This piece closes a snake robot's head, carries the latch, and seats in the tail when the robot forms a ring.

All heights are from the head's rear face.
- Barrel: front face z 100, 104 mm across, eight M3 inserts on radius 45.5, the first at 22.5°; inside its bosses radius 41.3 is free.
- Tail seat: a cone narrowing 12 mm of radius in 19, from radius 44.5 at z 113.9 to 40 at z 121.
- Fins: four, 6 mm thick, in the 6.8 mm between z 124 and the cap, which they press on when latched. They turn on 6 mm bushes at radius 27.75, at 45° and each quarter turn on, set 2 mm deep. Their 4 mm pins end in M3 nuts with 8 mm flanges behind, and pull up to 460 N each.
- Latch servo: front face z 119.4, M2 at x ±8, y −7.5 and 22.5; its 16 mm horn turns on the axis.

Rim blows reach 500 N. Three a year.

The load comes in at four pins and goes out at eight screws, so this is a shell with ribs between them. I print it in PLA with the front face, z 124, on the bed, which makes that face flat. The pins' and servo's holes are drilled to size afterwards.

The outside follows the tail's slope, from radius 52 at z 102 to 40 at z 121. The shell is about 2.7 mm thick on eight ribs, 11 mm wide, one behind each screw. Scallops 7 mm wide let the screws in from the front. A 2 mm lip of radius 41.1 centres it between the barrel's bosses.

The nose wall is 4.6 mm, which puts the servo's face where it belongs. Between the pins it is thinned by 2 mm in places, but a spoke to each pin stays full. Under each nut a boss 11.5 mm across and 1 high spreads the 460 N past the bush's pocket.

The part in CadQuery (millimetres):

```python
"""Head cone."""

import math
import cadquery as cq

SCREWS = {2: (3.8, 1.5, 2.3, 4.3), 2.5: (4.5, 2, 2.8, 5), 3: (5.5, 2.5, 3.4, 6)}
LEAD_IN = 0.5
BARREL_R = 52
BARREL_END = 100
NOSE_R, NECK_L, CONE_END, NOSE_WALL = 39, 3, 124, 4.6
CONE_SCREW_R = 45.5
CONE_SCREW_GRIP = 4
CONE_SCREWS = 8
SCALLOP_D = 7
CONE_BOSS_R, CONE_LIP, CONE_WALL, CONE_RIB = 4.2, 2, 2.6, 11
NOSE_POCKET = (16, 34, 2)  # in the nose wall, between the pins: radii and depth
LATCH_SERVO_HOLES = [(a * 8, 7.5 + b * 15) for a in (-1, 1) for b in (-1, 1)]
LATCH_HORN_D = 16
LATCH_RECESS_D, LATCH_RECESS = 27.5, 2.4
MODULE = 1.5
GEAR_TEETH = 20
SECTOR_TEETH = 17
PIN_R = MODULE * (GEAR_TEETH + SECTOR_TEETH) / 2
FIN_ANGLES = (45, 135, 225, 315)
BUSH_OD = 6
BUSH_CHAMFER = 0.3
BUSH_PLAY = 0.2
BUSH_IN_CONE = 2
PIN_HOLE = 4.2
PIN_BOSS, SPOKE_W = (11.5, 1), 12.5  # under each nut: across and high
CONE_SLOPE = (BARREL_R - NOSE_R - 1) / (CONE_END - NECK_L - BARREL_END - 2)


def polar(r, degrees):
    return r * math.cos(math.radians(degrees)), r * math.sin(math.radians(degrees))


SCREW_ANGLES = [(i + 0.5) * 360 / CONE_SCREWS for i in range(CONE_SCREWS)]
CONE_INSERTS = [polar(CONE_SCREW_R, a) for a in SCREW_ANGLES]
PINS = [polar(PIN_R, a) for a in FIN_ANGLES]


def turned(outline):
    """Revolves an outline of (r, z) about Z."""
    return cq.Workplane("XZ").polyline(outline).close().revolve(360, (0, 0), (0, 1))


def cylinders(points, z, d, height):
    """Cylinders that start at z; a negative height goes down."""
    return cq.Workplane("XY", origin=(0, 0, z)).pushPoints(points).circle(d / 2).extrude(height)


def about_z(body, degrees):
    return body.rotate((0, 0, 0), (0, 0, 1), degrees)


neck, floor = CONE_END - NECK_L, CONE_END - NOSE_WALL
lip, foot = CONE_SCREW_R - CONE_BOSS_R - 0.2, BARREL_END - CONE_LIP  # the lip centres it between the barrel's bosses

# A shell between the screws' ribs
hollow = turned([(0, foot), (BARREL_R - CONE_WALL, foot), (BARREL_R - CONE_WALL, BARREL_END + 1),
                 (NOSE_R + 1, neck - CONE_WALL / CONE_SLOPE - 1), (NOSE_R - 4, floor), (0, floor)])
rib = (
    cq.Workplane("XY")
    .box(BARREL_R - NOSE_R + CONE_RIB, CONE_RIB, floor - foot, centered=(False, True, False))
    .edges("|Z").fillet(2)
    .translate((NOSE_R, 0, foot))
)
for angle in SCREW_ANGLES:
    hollow = hollow.cut(about_z(rib, angle))

cone = turned([(0, CONE_END), (NOSE_R - 1, CONE_END), (NOSE_R - 1, neck), (NOSE_R + 1, neck), (BARREL_R, BARREL_END + 2), (BARREL_R, BARREL_END),
               (lip, BARREL_END), (lip, foot + LEAD_IN), (lip - LEAD_IN, foot), (NOSE_R, foot), (NOSE_R, BARREL_END + 10), (NOSE_R - 4, floor), (0, floor)])
cone = cone.cut(hollow)

# The nose wall keeps its thickness on a spoke to each pin, and under the servo
pocket = cq.Workplane("XY").circle(NOSE_POCKET[1]).circle(NOSE_POCKET[0]).extrude(NOSE_POCKET[2])
spoke = cq.Workplane("XY").box(2 * NOSE_R, SPOKE_W, NOSE_POCKET[2], centered=(True, True, False))
for angle in FIN_ANGLES[:2]:
    pocket = pocket.cut(about_z(spoke, angle))
under_servo = cq.Workplane("XY").box(NOSE_R, NOSE_R, NOSE_POCKET[2], centered=False)
pocket = pocket.cut(about_z(under_servo, FIN_ANGLES[0]))
cone = cone.cut(pocket.translate((0, 0, floor)))

# A boss spreads each nut's load past the bush's pocket
cone = cone.union(cylinders(PINS, floor - PIN_BOSS[1], PIN_BOSS[0], PIN_BOSS[1]))

# The cone's screws, each in a scallop
cone = cone.cut(cylinders(CONE_INSERTS, BARREL_END, SCREWS[3][2], CONE_SCREW_GRIP))
scallops = (
    cq.Workplane("XY", origin=(0, 0, BARREL_END + CONE_SCREW_GRIP))
    .polarArray(BARREL_R, 180 / CONE_SCREWS, 360, CONE_SCREWS)
    .slot2D(2 * (BARREL_R - CONE_SCREW_R) + SCALLOP_D, SCALLOP_D)
    .extrude(CONE_END - BARREL_END)
)
cone = cone.cut(scallops)

# The latch's horn and the pins
cone = cone.cut(cylinders([(0, 0)], CONE_END, LATCH_HORN_D + 0.8, -NOSE_WALL))
cone = cone.cut(cylinders([(0, 0)], CONE_END, LATCH_RECESS_D, -LATCH_RECESS))
cone = cone.cut(cylinders(PINS, CONE_END, PIN_HOLE, -(NOSE_WALL + PIN_BOSS[1])))

# Pockets with a lead-in, which place the fins' bushes
bush_r = (BUSH_OD + BUSH_PLAY) / 2
bush_seat = turned([(0, 0), (bush_r + BUSH_CHAMFER, 0), (bush_r, -BUSH_CHAMFER), (bush_r, -BUSH_IN_CONE), (0, -BUSH_IN_CONE)])
for x, y in PINS:
    cone = cone.cut(bush_seat.translate((x, y, CONE_END)))

# A clearance hole under each of the servo's seats and a counterbore over it
latch_seat = CONE_END - LATCH_RECESS
cone = cone.cut(cylinders(LATCH_SERVO_HOLES, latch_seat, SCREWS[2][2], -NOSE_WALL))
cone = cone.cut(cylinders(LATCH_SERVO_HOLES, latch_seat, SCREWS[2][3], NOSE_WALL))

result = cone
```
